Datum: centre of the relay's cooling face, z forward, mm.

- Encloses the power stage and carries four screw terminals; later filled with hot-curing epoxy. Plastic to V-0.
- Metal base: 42.5 × 55.7, front at z 2.5, with 3 mm holes under each terminal, countersunk behind.
- M4 fixings at (0, ±23.8), 9 mm washers, driven from the front.
- Threaded bushes: load at (±14.4, 22.1), body 5.6 × 3.9; control at (±13.1, −22.1), body 4.8. Screw tips reach z 8.6. Torque 2 N·m on the load screws, 1 N·m on the control screws.
- Load straps, 1.5 thick with 11.5 wide ends, rise at y 15.9, then fold over the bushes.
- Board 37.4 × 27.2, centred at y −0.8, enters from the front to z 6.4.
- Wire clamps, 11.5 (load) and 7 wide, must stay square up to z 27.6. Load clamps end 7 behind their screws.
- A removable guard seats at z 17.2; its hooks catch at x ±19, z 15.4.

So many seats in one V-0 part, 100,000 times a year, point to injection moulding, here in glass-filled nylon with 1.8 mm main walls. The core forms the room from the back and the cavity forms the board's well. A slide in each end notch forms a shallow groove.

Each bush sits in a boss with 2 mm of wall. At 2 N·m a load bush's body puts about 10 MPa of shear into the nylon. A closed cup below, with its floor at z 7.9, keeps epoxy off the screw tip. A 4 mm post continues to the base, and a 2.9 mm peg is staked in the countersink, ending 0.2 mm short of the cooling face.

Slots 12 mm wide let the upright straps through. Four ribs guide the board and end in ledges. A wall 0.2 mm behind each load clamp, and cheeks beside each control clamp, rise to z 27.6. The notches are 13.4 mm wide and clear the washers. The deck's edges catch the guard's hooks.

CAD program (CadQuery, mm):

```python
"""Housing."""

from math import radians, tan
import cadquery as cq

WIDTH = 44.8
LENGTH = 58
CORNER = 0.5
NOTCH_W, NOTCH_Y = 13.4, 24.6
BACK_Z = 0.2
SEAM_Z = 17.2
DRAFT, CORE_DRAFT = 0.5, 0.7
PLAY, STRIP_PLAY = 0.2, 0.25  # a side: between mouldings, and round stamped metal
WALL = 1.8
INNER_CORNER = 0.8
DECK_Z = SEAM_Z - WALL
OPENING_W, OPENING_L = 38, 27.8
LEDGE_W, LEDGE_T, LEDGE_Y = 1.3, 1.2, (-12.5, 6.5)
PRY_W, PRY_DEPTH, PRY_H = 6, 1.5, 0.9
GROOVE_W, GROOVE_H, GROOVE_Y, GROOVE_Z = 4.4, 0.8, 17.5, 11.5
FLAT_Y, FLAT_Z = 21.7, (16, 21)
LUG_Y = 15.6
COVER_Y = -0.8
LOAD_X, CONTROL_X, ROW_Y = 14.4, 13.1, 22.1
CLAMP_BACK = 7
TERMINAL_Z = 18.2
LOAD_T = 1.5
LOAD_R = 1.8
LOAD_LEG = 6.2
PALM_W = 11.5
PALM_GAP = 0.1
CONTROL_W = 7
CONTROL_T = 0.8
TIP = 4.5
GUIDE_Z, CHEEK_T, CHEEK_Y = 27.6, 1.1, (14.9, 27.5)
LOAD_INSERT, CONTROL_INSERT, INSERT_HEAD = (5.6, 7.1, 4.7), (4.8, 6.3, 5), 0.8
BOSS_WALL, BOSS_WEB, BOSS_Z, CUP_WALL, CUP_Z = 2, 5.4, 11.7, 1.1, 6.8
PLATE_W = 42.5
PLATE_L = 55.7
PLATE_T = 2.5
PLATE_R = 1.3
POST_D = 4
PEG_D = 2.9
PEG_SINK = 5
BOARD_Z = 6.4
LOAD_AT = [(x, ROW_Y) for x in (-LOAD_X, LOAD_X)]
CONTROL_AT = [(x, -ROW_Y) for x in (CONTROL_X, -CONTROL_X)]
PEG_AT = LOAD_AT + CONTROL_AT


def level(z):
    return cq.Workplane("XY", origin=(0, 0, z))


def case_block(z0, z1, length, inset=0, edge=0, draft=DRAFT):
    """The notched, drafted shape of the case between two levels, or the room inside a wall."""
    corner = INNER_CORNER if inset else CORNER
    inset += (z0 - BACK_Z) * tan(radians(draft))
    outline = (
        cq.Sketch()
        .rect(WIDTH - 2 * inset, length - 2 * inset)
        .push([(0, 2 * NOTCH_Y), (0, -2 * NOTCH_Y)])
        .slot(2 * NOTCH_Y, NOTCH_W + 2 * inset, 90, mode="s")
        .reset()
        .vertices("<Y or >Y")
        .fillet(corner)
    )
    block = level(z0).placeSketch(outline).extrude(z1 - z0, taper=draft)
    if edge:
        block = block.faces(">Z").edges().fillet(edge)
    return block


def housing_room():
    return case_block(BACK_Z, DECK_Z, LENGTH, WALL, CORNER, CORE_DRAFT)


def notch_flats():
    """Shallow flats across the seam, on both walls of each notch."""
    y = (FLAT_Y + NOTCH_Y) / 2
    return (
        level(FLAT_Z[0])
        .pushPoints([(0, y), (0, -y)])
        .box(NOTCH_W + 0.2, NOTCH_Y - FLAT_Y, FLAT_Z[1] - FLAT_Z[0], centered=(True, True, False))
    )


def rebate():
    """The baseplate's seat in the housing"""
    outline = (
        cq.Sketch()
        .rect(PLATE_W + 2 * STRIP_PLAY, PLATE_L + 2 * STRIP_PLAY)
        .vertices()
        .fillet(PLATE_R)
    )
    return level(BACK_Z).placeSketch(outline).extrude(PLATE_T - BACK_Z, taper=DRAFT)


def board_well():
    """The board's way in from the front, down to its ledges"""
    return (
        level(SEAM_Z)
        .center(0, COVER_Y)
        .rect(OPENING_W, OPENING_L)
        .extrude(BOARD_Z - SEAM_Z, taper=DRAFT)
    )


def insert_holes():
    """Blind holes that the inserts melt into, deep enough for the screws' tips"""
    holes = cq.Workplane("XY")
    for places, (hole, *_) in ((LOAD_AT, LOAD_INSERT), (CONTROL_AT, CONTROL_INSERT)):
        bore = level(SEAM_Z).pushPoints(places).circle(hole / 2).extrude(BOSS_Z - SEAM_Z)
        end = (
            level(BOSS_Z)
            .pushPoints(places)
            .circle(hole / 2)
            .extrude(CUP_Z + CUP_WALL - BOSS_Z, taper=3)
        )
        holes = holes.add(bore.union(end))
    return holes


def housing_body():
    """The housing without its pegs."""
    guide_y, slot_w = -CLAMP_BACK - PLAY, PALM_W + 2 * STRIP_PLAY
    groove_y = GROOVE_Y + WALL / 2
    housing = (
        case_block(BACK_Z, SEAM_Z, LENGTH)
        .cut(housing_room())
        .cut(notch_flats())
        .cut(level(GROOVE_Z).pushPoints([(0, groove_y), (0, -groove_y)]).box(GROOVE_W, WALL, GROOVE_H))
        .cut(rebate())
    )
    # Slot for the blade that prises off the guard
    housing = housing.cut(level(SEAM_Z).center(WIDTH / 2, 0).box(2 * PRY_DEPTH, PRY_W, 2 * PRY_H))

    # Four stepped ribs guide the board and carry it
    rib_in, rib_out = OPENING_W / 2 - LEDGE_W, (WIDTH - WALL) / 2
    rib_x = (rib_in + rib_out) / 2
    ribs = (
        level(DECK_Z)
        .pushPoints([(x, y) for x in (-rib_x, rib_x) for y in LEDGE_Y])
        .rect(rib_out - rib_in, LEDGE_T)
        .extrude(BOARD_Z - LEDGE_T - DECK_Z, taper=DRAFT)
    )
    housing = housing.union(ribs).cut(board_well())

    # Lugs that locate the guard
    lugs = level(SEAM_Z).pushPoints([(0, LUG_Y), (0, -LUG_Y)]).rect(5, 1.5).extrude(1.5, taper=5)
    housing = housing.union(lugs)

    # Each load terminal rises through a slot and is folded into a recess
    for length, z in (
        (LOAD_T + LOAD_R, DECK_Z - CORNER),
        (TIP + 2 * STRIP_PLAY - guide_y, TERMINAL_Z - LOAD_T - PALM_GAP),
    ):
        slots = (
            level(z)
            .pushPoints([(x, y + guide_y + length / 2) for x, y in LOAD_AT])
            .rect(slot_w, length)
            .extrude(SEAM_Z - z)
        )
        housing = housing.cut(slots)

    # Each insert has a boss that is tied to the nearest walls, a cup that keeps the resin off the screw,
    # and a post down to the baseplate; a load boss reaches back to the leg, as the fold's anvil
    boss_h = BOSS_Z - DECK_Z
    anvil = LOAD_LEG - LOAD_T / 2 - STRIP_PLAY
    web = (LENGTH - WALL) / 2 - ROW_Y
    web_y = ROW_Y + web / 2
    tie_x = (NOTCH_W + 3 * WALL) / 2
    tie_y = -ROW_Y - BOSS_WALL / 2
    anvils = (
        level(DECK_Z)
        .pushPoints([(x, y - anvil / 2) for x, y in LOAD_AT])
        .rect(BOSS_WEB, anvil)
        .extrude(boss_h, taper=1)
    )
    webs = (
        level(DECK_Z)
        .pushPoints([(x, web_y) for x, _ in LOAD_AT] + [(x, -web_y) for x, _ in CONTROL_AT])
        .rect(BOSS_WEB, web)
        .extrude(boss_h, taper=1)
    )
    ties = (
        level(DECK_Z)
        .pushPoints([(-tie_x, tie_y), (tie_x, tie_y)])
        .rect(2 * WALL, 2 * BOSS_WALL)
        .extrude(boss_h, taper=1)
    )
    housing = housing.union(anvils).union(webs).union(ties)
    for places, outward, thick, (hole, head, _) in (
        (LOAD_AT, 1, LOAD_T, LOAD_INSERT),
        (CONTROL_AT, -1, CONTROL_T, CONTROL_INSERT),
    ):
        radius = hole / 2 + BOSS_WALL
        bosses = level(DECK_Z).pushPoints(places).circle(radius).extrude(boss_h, taper=1)
        cups = (
            level(BOSS_Z)
            .pushPoints(places)
            .circle(hole / 2 + CUP_WALL)
            .extrude(CUP_Z - BOSS_Z, taper=3)
        )
        sink = TERMINAL_Z - thick - INSERT_HEAD - SEAM_Z
        heads = level(SEAM_Z).pushPoints(places).circle(head / 2 + PLAY).extrude(sink)
        channels = (
            level(SEAM_Z)
            .pushPoints([(x, y - outward * radius / 2) for x, y in places])
            .rect(2 * BOSS_WALL, radius)
            .extrude(sink)
        )
        housing = housing.union(bosses).union(cups).cut(heads).cut(channels)
    posts = level(CUP_Z).pushPoints(PEG_AT).circle(POST_D / 2).extrude(PLATE_T - CUP_Z, taper=DRAFT)
    housing = housing.union(posts).cut(insert_holes())

    # Guides keep the clamps square over their whole lift: a wall behind each load clamp,
    # which also stops the wire, and a cheek on both sides of each control clamp
    walls = (
        level(SEAM_Z)
        .pushPoints([(x, y + guide_y - WALL / 2) for x, y in LOAD_AT])
        .rect(slot_w, WALL)
        .extrude(GUIDE_Z - SEAM_Z, taper=DRAFT)
    )
    cheek_x = (CONTROL_W + 2 * PLAY + CHEEK_T) / 2
    cheeks = (
        level(SEAM_Z)
        .pushPoints([(x + dx, -sum(CHEEK_Y) / 2) for x, _ in CONTROL_AT for dx in (-cheek_x, cheek_x)])
        .rect(CHEEK_T, CHEEK_Y[1] - CHEEK_Y[0])
        .extrude(GUIDE_Z - SEAM_Z, taper=DRAFT)
    )
    return housing.union(walls).union(cheeks)


def staked_peg():
    """It passes the baseplate, and is hot staked into the countersink, short of the cooling face"""
    r, sink = PEG_D / 2, PEG_SINK / 2
    return (
        cq.Workplane("XZ")
        .polyline([(0, BACK_Z), (sink - BACK_Z, BACK_Z), (r, sink - r), (r, PLATE_T), (0, PLATE_T)])
        .close()
        .revolve(360, (0, 0, 0), (0, 1, 0))
    )


def make_housing():
    housing = housing_body()
    peg = staked_peg()
    for x, y in PEG_AT:
        housing = housing.union(peg.translate((x, y, 0)))
    return housing


result = make_housing()
```
